- Lower half of a small quadcopter's body and arms; 200,000 a year.
- Datum: body centre in the seam plane; y forward, z down. On each 45° arm, s runs outward, t across.
- Motors seat at z 0, (±57, ±57): bases 15.7 mm, four M2 threads on a 9 mm circle, of which two opposite ones are used, 0.64 N lift each.
- Upper half: screw bosses at s 68.4, t 0 and s 37.6, t ±6.4.
- Circuit board: z 6 to 7, holes (±17.8, ±17.6). Its switch, top at (0, −13, 9), is pressed from below.
- Camera plate: 33.6 x 22.3 x 1.2 mm, y −9.5 to 12.8, flush at z 15; screws (±11.3, −11.1), tongues x ±8 in front.
- Skid soles: 15.8 x 8.6 mm, s 40, z 13.8; screw s 36.5, 2 mm peg s 42.5.
- Below each motor: 11.8 mm light board at z 2.8, with one flat; 12.2 mm lens, whose two hooks catch behind the pod's floor, in notches of the motor's base.
- Leads through each arm to the circuit board: three of 0.8 mm from the motor, two of 0.6 mm from the light board.
- Battery: 28 mm wide, enters from the rear, underside at z 3.2.
- 1 m drops in a padded case.

Flight loads are small and drops are not, so the arms flow into the body as one hollow ABS moulding with 1.4 mm walls. It parts at the seam and needs no slides.

Screws for the upper half go in from below, through 2.6 mm wells. The inner wells are tied to the arm's flank by short ribs. A lip 0.8 mm high locates the upper half.

The switch needs no separate button. A round tab is cut free by a 0.5 mm slot and hangs on a neck 3.2 mm wide, thinned to 0.85 mm so that it bends. A pin behind it ends 0.15 mm from the switch.

Each pod has a cup for the lens, with three lugs under the light board and a key against its flat, so the board goes in one way round. The skid soles stand on oval seats that flare into the arms. The camera plate lies on a ledge, with pockets for its tongues in front.

The model, in build123d:

```python
"""Lower shell."""

import functools
import math
from build123d import *

MOTOR_SQUARE = 114
ARM = MOTOR_SQUARE / math.sqrt(2)
ARM_ANGLES = (45, 135, 225, 315)
SHELL_WALL, WALL = 1.4, 1.2  # of the two shells, and of the camera's housings
DRAFT = 1
WAIST = 27.3  # half the body's width between two arms
POD_R = 12.3
NECK_T, NECK_R = 6.4, 5  # half the arm's least width, and the blend into the pod
NECK_S = ARM - math.sqrt((POD_R + NECK_R) ** 2 - (NECK_T + NECK_R) ** 2)
FLANK_PULL = (13, 20)  # how far the arm's flank keeps its heading at the waist and at the neck
BELLY = ((0, 14.8, 0.88, 0.8), (12, 14.8, 0.86, 0.76), (24, 14, 0.74, 0.66), (36, 11.8, 0.64, 0.6), (46, 9.5, 0.62, 0.58), (56, 7.5, 0.62, 0.58), (NECK_S, 6.5, 0.62, 0.58), (ARM, 8.5, 0.6, 0.55))
LIP_IN = 0.75
LIP_H = 0.8
PLATEAU, BELLY_Z = (34.8, 33.8, 3.5), 15  # flat of the belly: width, length, corner radius; its height
SCOOP = ((64.8, 1), (64.8, 3.2), (54, 5.6), (53.3, 4.2), (56.7, 0.9))  # pointed recess on each side of an arm's crest
SCOOP_DEPTH = 0.9
LEAD_RIB_S, LEAD_SLOT, LEAD_RIB_Z = 50, (5.4, 3), 1  # cross rib whose slot keeps the leads
PILOT_D, CLEAR_D, BOSS_D = 1.1, 1.6, 3.3
WELL_D = 2.6
WELL_BOSS_D = 4.4
SHELL_SCREWS = ((68.4, 0), (37.6, 6.4), (37.6, -6.4))  # s, t
LENS_D = 12.4
LENS_GRIP = 2.4
HOOK_W = 2.2
HOOK_T = 1.05
HOOK_BARB = 0.4
HOOK_PLAY = 0.2
HOOK_CURVE = 0.2
HOOK_ROOM_R = LENS_D / 2 - HOOK_T - HOOK_BARB - HOOK_CURVE - HOOK_PLAY
LIGHT_FLAT = 5.4
LIGHT_T = 0.8
LIGHT_Z = 2.8
LIGHT_TURN = 162
LIGHT_PAD_R = 4.3
MOTOR_TURN = 205  # heading of the motor's leads
HOOK_TURN = MOTOR_TURN - 90  # the hooks lie in two notches of the motor's base
SHAFT_ROOM_D = 4.6
BUTTON_Y = -15.2
BUTTON_D = 6.8
BUTTON_SLOT = 0.5
BUTTON_NECK = 3.2
BUTTON_ROOT_Y = -20.8
BUTTON_T = 0.85  # of its neck
SWITCH_Y = -13
SWITCH_H = 2
SWITCH_GAP = 0.15
FOOT_S = 40
FOOT_LENGTH = 15.4
FOOT_WIDTH = 8.2
FOOT_Z = 13.8
FOOT_BLEND = ((0.4, 1), (0.8, 0.5), (1.7, 0.17), (3.5, -0.05))  # flare of its seat into the arm: distance from the foot, share of the seat's height
FOOT_SCREW_S = 36.5
FOOT_PEG_S = 42.5
PEG_D = 2
PEG_H = 2.2
MOUNT_R = 4.5
M2_CLEAR = 2.2
BOARD_Z = 6
BOARD_T = 1
BOARD_SCREW = (17.8, 17.6)
PACK_W = 28
PACK_TOP = 3.2
PACK_H = 12.4
PACK_PLAY = 0.25
PACK_BACK = PACK_TOP - PACK_H
TRAY_Z, BAY_X = PACK_TOP + PACK_PLAY, PACK_W / 2 + PACK_PLAY
LATCH_W = 20
LATCH_DROP = 2.5
LATCH_Z = PACK_BACK - LATCH_DROP
CATCH_Z = LATCH_Z - PACK_PLAY
PLATE_W = 33.6
PLATE_Y = (-9.5, 12.8)
PLATE_R = 3.6
PLATE_PLAY = 0.15
PLATE_Z = BELLY_Z - WALL
EAR_X = 11.3
EAR_Y = -11.1
EAR_D = 3.8
TONGUE_X, TONGUE_W, TONGUE_Z = 8, 4.4, 13.3


def lean(height, degrees=DRAFT):
    return abs(height) * math.tan(math.radians(degrees))


def pin(d, tip, root, degrees=DRAFT):
    """A boss or core pin along z: d across at its tip, wider by the draft at its root."""
    return Solid.make_cone(d / 2, d / 2 + lean(root - tip, degrees), abs(root - tip), Plane((0, 0, tip), (1, 0, 0), (0, 0, root - tip)))


def block(x, y, tip, root, r=0.0, degrees=DRAFT):
    """A rib, pad or pocket along z: x and y are its extents at its tip; it widens by the draft toward its root."""
    with BuildPart() as part:
        for z, more in ((tip, 0), (root, lean(root - tip, degrees))):
            with BuildSketch(Plane.XY.offset(z)), Locations((sum(x) / 2, sum(y) / 2)):
                sizes = (abs(x[1] - x[0]) + 2 * more, abs(y[1] - y[0]) + 2 * more)
                RectangleRounded(*sizes, r + more) if r else Rectangle(*sizes)
        loft(ruled=True)
    return part.part


def span(width, middle=0.0):
    return middle - width / 2, middle + width / 2


def both(x, y):
    return (x, y), (-x, y)


def on_arms(*places):
    return [Rot(0, 0, angle) * Pos(*place) for angle in ARM_ANGLES for place in places]


def read(rows, s):
    """The row at s, on a curve through the rows that is level at both ends and never overshoots."""
    rates = [[(v - u) / (b[0] - a[0]) for u, v in zip(a, b)] for a, b in zip(rows, rows[1:])]
    slopes = [[0] * 4, *([2 * p * q / (p + q) if p * q > 0 else 0 for p, q in zip(a, b)] for a, b in zip(rates, rates[1:])), [0] * 4]
    k = min(sum(s >= row[0] for row in rows), len(rows) - 1) - 1
    step = rows[k + 1][0] - rows[k][0]
    f = (s - rows[k][0]) / step
    return [(1 + 2 * f) * (1 - f) ** 2 * a + f * (1 - f) ** 2 * step * p + f * f * (3 - 2 * f) * b + f * f * (f - 1) * step * q for a, b, p, q in zip(rows[k], rows[k + 1], slopes[k], slopes[k + 1])][1:]


def stations():
    """One flank of an arm, from waist to neck and from neck to pod: a point of the outline, its outward normal, and the s of the crest that it rises to."""
    heading = Vector(1, -1).normalized()
    waist, neck = Vector(1, 1).normalized() * WAIST, Vector(NECK_S, NECK_T)
    edge = Edge.make_bezier(waist, waist + heading * FLANK_PULL[0], neck - Vector(FLANK_PULL[1], 0), neck)
    flank, blend = [], []
    for f in (k / 20 for k in range(21)):
        point, way = edge @ f, edge % f
        start = min(f / 0.3, 1)
        flank.append((point, Vector(-way.Y, way.X), (point.X + point.Y * way.Y / way.X) * (0.06 + 0.94 * start * (2 - start))))
    sweep = math.atan2(ARM - NECK_S, NECK_T + NECK_R)
    for f in (k / 8 for k in range(9)):
        normal = Vector(-math.sin(sweep * f), math.cos(sweep * f))
        blend.append((Vector(NECK_S, NECK_T + NECK_R) - normal * NECK_R, normal, NECK_S + (ARM - NECK_S) * (0.1 * f + 0.9 * math.sin(f * math.pi / 2))))
    return flank, blend


@functools.cache
def hull(crest, side, inset=0.0, past=0.0):
    """Body, arms and pods on one side of the seam (1: the belly), lofted through sections from crest to outline; inset lies inside the skin and runs past the seam."""
    def section(point, normal, s):
        height, across, upward = read(crest, s)
        top, rim = Vector(s, 0, side * (height - inset)), point - normal * inset
        reach = Vector(rim.X - s, rim.Y)
        shoulder = rim - reach.normalized() * lean(upward * height, 1.5) + Vector(0, 0, upward * top.Z)
        return Wire([Edge.make_bezier(top, top + reach * across, shoulder, rim - Vector(0, 0, side * past))])

    flank, blend = ([section(*station) for station in run] for run in stations())
    half = [*Shell.make_loft(flank).faces(), *Shell.make_loft(blend).faces()]
    turn = 2 * math.degrees(math.atan2(NECK_T + NECK_R, NECK_S - ARM))
    pod = Face.revolve(blend[-1].edge(), turn, Axis((ARM, 0, 0), (0, 0, -1)))
    faces = [face.rotate(Axis.Z, angle) for angle in ARM_ANGLES for face in (*half, *(f.mirror(Plane.XZ) for f in half), pod)]
    rim = [e for e in Shell(faces).edges() if all(abs((e @ f).Z + side * past) < 1e-4 for f in (0, 0.5, 1))]
    return Solid(Shell([*faces, Face(Wire(rim))])).fix()


def rim_face(inset):
    """The outline of the seam, inset from the skin."""
    return hull(BELLY, 1, inset).faces().sort_by(Axis.Z)[0]


def bay_mouth():
    """The battery's way in through the rear of both shells, with draft from the seam. Its step for the latch keys the pack: upside down, it stops 20 mm short."""
    with BuildPart() as mouth:
        with BuildSketch(Plane.XZ.offset(20)):
            back, latch = PACK_BACK - PACK_PLAY, LATCH_W / 2 + PACK_PLAY + 0.1
            half = ((latch, CATCH_Z), (latch + 0.05, back), (BAY_X, back), (BAY_X + 0.15, 0), (BAY_X, TRAY_Z))
            Polygon(*half, *((-x, z) for x, z in reversed(half)), align=None)
        extrude(amount=16, dir=(0, -1, 0))
    return mouth.part


def plate_outline(more=0.0):
    with BuildSketch() as outline:
        with Locations((0, sum(PLATE_Y) / 2)):
            RectangleRounded(PLATE_W + 2 * more, PLATE_Y[1] - PLATE_Y[0] + 2 * more, PLATE_R + more)
        with Locations(*both(EAR_X, EAR_Y + 2)):
            SlotCenterToCenter(4, EAR_D + 2 * more, rotation=90)
    return outline.sketch


def foot_pad(more, tip, root, degrees):
    """The oval of a skid's foot, along x."""
    r = FOOT_WIDTH / 2 + more
    return block(span(FOOT_LENGTH + 2 * more), (-r, r), tip, root, r - 0.3, degrees)


@functools.cache
def foot_seat():
    """The oval that a skid's foot stands on, blended into an arm along x."""
    skin = hull(BELLY, 1).rotate(Axis.Z, -ARM_ANGLES[0])
    with BuildSketch() as sole, Locations((FOOT_S, 0)):
        SlotOverall(FOOT_LENGTH, FOOT_WIDTH)
    oval = sole.wire()

    def ring(more, height):
        points = [oval @ (k / 24) + Vector(0, 0, 1).cross(oval % (k / 24)) * more for k in range(24)]
        return Wire([Edge.make_spline([p + Vector(0, 0, height(p)) for p in points], periodic=True, parameters=list(range(25)))])

    def above(share):
        return lambda p: FOOT_Z * share + (1 - share) * max(hit.Z for hit, _ in skin.find_intersection_points(Axis(p, (0, 0, 1))))

    rings, root = [ring(more, above(share)) for more, share in FOOT_BLEND], ring(0, lambda p: 4)
    return Solid(Shell([Face(rings[0]), *Shell.make_loft(rings).faces(), *Shell.make_loft([rings[-1], root], ruled=True).faces(), Face(root)])).fix()


def scoops(more=0.0, depth=SCOOP_DEPTH):
    """The two pointed recesses of one arm, whose floor follows the skin."""
    with BuildPart() as part:
        with BuildSketch() as outline:
            Polygon(*SCOOP, align=None)
            fillet(outline.vertices(), 0.6)
            if more:
                offset(amount=more)
            mirror(about=Plane.XZ)
        extrude(amount=10, dir=(0, 0, 1))
        add(hull(BELLY, 1, depth, 1).rotate(Axis.Z, -ARM_ANGLES[0]), mode=Mode.SUBTRACT)
    return part.part


def scoop_backing():
    """The thicker wall under the recesses of one arm"""
    along = [s for s, _ in SCOOP]
    with BuildPart() as part:
        add(block((min(along) - 1, max(along) + 1), span(20), 0, 10, degrees=0))
        add(hull(BELLY, 1, SHELL_WALL + SCOOP_DEPTH - 0.2, 1).rotate(Axis.Z, -ARM_ANGLES[0]), mode=Mode.SUBTRACT)
    return part.part


def light_notch():
    """Way for the light's leads through the floor and the cup of a pod."""
    return block((LIGHT_PAD_R - 1, LENS_D / 2 + 2.3), span(3.2), LIGHT_Z, -1).rotate(Axis.Z, LIGHT_TURN)


def hook_ways(top, bottom, more=0.0):
    """Room for the two hooks of a lens to pass and to bend."""
    way = block((HOOK_ROOM_R - more, LENS_D / 2 + 0.5), span(HOOK_W + 2 * (HOOK_PLAY + more)), bottom, top, 0.5, 0.5)
    return [way.rotate(Axis.Z, HOOK_TURN + half) for half in (0, 180)]


def tongue_pockets():
    return [block(span(TONGUE_W + 0.8, x), (PLATE_Y[1] - 3, PLATE_Y[1] + 2.2), TONGUE_Z + 0.1, 11) for x in (TONGUE_X, -TONGUE_X)]


def button_hinge():
    """Thins the neck of the button's tab from inside"""
    with BuildPart() as pocket:
        add(block(span(BUTTON_NECK + BUTTON_SLOT), (BUTTON_ROOT_Y - 0.4, BUTTON_Y - BUTTON_D / 2 + 1), BELLY_Z, 10, degrees=0))
        add(hull(BELLY, 1, BUTTON_T, 1), mode=Mode.INTERSECT)
    return pocket.part


def motor_screw_places():
    return [Rot(0, 0, MOTOR_TURN + turn) * Pos(MOUNT_R, 0) for turn in (45, 225)]


@functools.cache
def lens_cup():
    """The hollow under a lens: three lugs carry the light board, clear of the motor's screws, and a key meets its flat."""
    with BuildPart() as cup:
        with BuildSketch(Plane.XZ):
            r, mouth = LENS_D / 2, LIGHT_Z + LIGHT_T + LENS_GRIP
            Polygon((0, -0.5), (r - lean(mouth + 0.5, 0.5), -0.5), (r, mouth), (r + lean(12 - mouth, 4), 12), (0, 12), align=None)
        revolve(axis=Axis.Z)
        add(Pos(0, 0, SHELL_WALL - 2) * Cylinder(LENS_D, 4, mode=Mode.PRIVATE) - hook_ways(SHELL_WALL + 1, -3), mode=Mode.SUBTRACT)  # the floor
        with Locations(*[Rot(0, 0, LIGHT_TURN + turn) for turn in (45, 180, 230)]):
            add(block((LIGHT_FLAT - 0.6, LENS_D), span(1.6), LIGHT_Z, 0), mode=Mode.SUBTRACT)
        with Locations(Rot(0, 0, LIGHT_TURN + 180)):
            add(block((LIGHT_FLAT + 0.1, LENS_D), span(3.2), LIGHT_Z + LIGHT_T - 0.1, 0), mode=Mode.SUBTRACT)
    return cup.part


def belly_bosses():
    """All that stands inside the lower shell"""
    with BuildPart() as arm:
        add(block(span(1, LEAD_RIB_S), span(20), LEAD_RIB_Z, 12))
        add(block(span(4, LEAD_RIB_S), span(LEAD_SLOT[0]), LEAD_RIB_Z + LEAD_SLOT[1], 0, degrees=3), mode=Mode.SUBTRACT)
        with Locations((ARM, 0)):
            add(pin(LENS_D + 2.4, 0, 10))
        with Locations(SHELL_SCREWS):
            add(pin(WELL_BOSS_D, 0, 13))
        with Locations([(s, t + math.copysign(2.4, t)) for s, t in SHELL_SCREWS if t]):
            add(block(span(2.4), span(2.6), 0.3, 13))  # ties each well to the flank
        for s, d in ((FOOT_SCREW_S, BOSS_D), (FOOT_PEG_S, PEG_D + 2.2)):
            with Locations((s, 0)):
                add(pin(d, FOOT_Z - 4.2, 15))
    with BuildPart() as bosses:
        add(block(span(PLATE_W + 1.6), (PLATE_Y[0] - 1.1, PLATE_Y[1] + 1.2), PLATE_Z - 1.5, 16, PLATE_R))  # ledge under the camera plate
        with Locations(*both(EAR_X, EAR_Y)):
            add(pin(BOSS_D + 0.9, PLATE_Z - 3.6, 16))
        with GridLocations(2 * BOARD_SCREW[0], 2 * BOARD_SCREW[1], 2, 2):
            add(pin(BOSS_D, BOARD_Z + BOARD_T, 15))
        with Locations((0, SWITCH_Y)):
            add(pin(1.8, BOARD_Z + BOARD_T + SWITCH_H + SWITCH_GAP, 15))  # the button's plunger
        with Locations(on_arms((0, 0))):
            add(arm.part)
    return bosses.part


@functools.cache
def make_lower_shell():
    with BuildPart() as room:
        add(hull(BELLY, 1, SHELL_WALL, 1.5))
        with Locations(on_arms((FOOT_S, 0))):
            add(foot_pad(-0.9, FOOT_Z - SHELL_WALL, 6, 6))
        with Locations(on_arms((0, 0))):
            add(scoop_backing(), mode=Mode.SUBTRACT)
        add(belly_bosses(), mode=Mode.SUBTRACT)
    with BuildPart() as holes:  # made from inside
        with Locations(on_arms((ARM, 0))):
            add([light_notch(), pin(SHAFT_ROOM_D, 2, -1), *(place * pin(M2_CLEAR, 2, -1, 0.5) for place in motor_screw_places())])
        with Locations(on_arms(*SHELL_SCREWS)):
            add(pin(CLEAR_D, 2, -1, 0.5))
        with GridLocations(2 * BOARD_SCREW[0], 2 * BOARD_SCREW[1], 2, 2):
            add(pin(PILOT_D, BOARD_Z + 5.6, BOARD_Z, 0.5))
        add([bay_mouth(), *tongue_pockets(), button_hinge()])
    with BuildPart() as shell:
        add(hull(BELLY, 1))
        extrude(rim_face(LIP_IN), LIP_H, dir=(0, 0, -1))
        add(block(span(PLATEAU[0]), span(PLATEAU[1]), BELLY_Z, BELLY_Z - 3, PLATEAU[2], 48))
        with Locations((0, BUTTON_Y)):
            add(pin(BUTTON_D - 0.4, BELLY_Z, BELLY_Z - 2, 3))  # the button's pad
        with Locations(on_arms((0, 0))):
            add(foot_seat())
            add(scoops(), mode=Mode.SUBTRACT)
        add(belly_hollows(), mode=Mode.SUBTRACT)
        add(room.part, mode=Mode.SUBTRACT)
        add(holes.part, mode=Mode.SUBTRACT)
    return shell.part


@functools.cache
def belly_hollows():
    """All that is sunk into the belly from outside: screw wells, lens cups, the camera plate's recess and the button's slot."""
    with BuildPart() as hollows:
        with Locations(on_arms(*SHELL_SCREWS)):
            add(pin(WELL_D, SHELL_WALL, 16, 0.6))
        with Locations(on_arms((ARM, 0))):
            add(lens_cup())
        with Locations(on_arms((FOOT_SCREW_S, 0))):
            add(pin(PILOT_D, FOOT_Z - 4.5, 16, 0.5))
        with Locations(on_arms((FOOT_PEG_S, 0))):
            add(pin(PEG_D + 0.1, FOOT_Z - PEG_H - 1, 16))
        extrude(Pos(0, 0, PLATE_Z) * plate_outline(PLATE_PLAY), 3)
        add(block(span(PLATE_W - 3.6), (PLATE_Y[0] + 1.6, PLATE_Y[1] - 1.4), 11, 16, PLATE_R - 1.6))
        with Locations(*both(TONGUE_X, 0)):
            add(block(span(TONGUE_W + 0.4), (PLATE_Y[1] - 4, PLATE_Y[1] + PLATE_PLAY), 11, 14.5, degrees=0))
        with Locations(*both(EAR_X, EAR_Y)):
            add(pin(PILOT_D, PLATE_Z - 4, 16, 0.5))
        with BuildSketch(Plane.XY.offset(11)):
            for more, mode in ((BUTTON_SLOT, Mode.ADD), (0, Mode.SUBTRACT)):
                with Locations((0, BUTTON_Y)):
                    Circle(BUTTON_D / 2 + more, mode=mode)
                    Rectangle(BUTTON_NECK + 2 * more, BUTTON_Y - BUTTON_ROOT_Y, align=(Align.CENTER, Align.MAX), mode=mode)
        extrude(amount=5)
    return hollows.part


result = make_lower_shell()
```
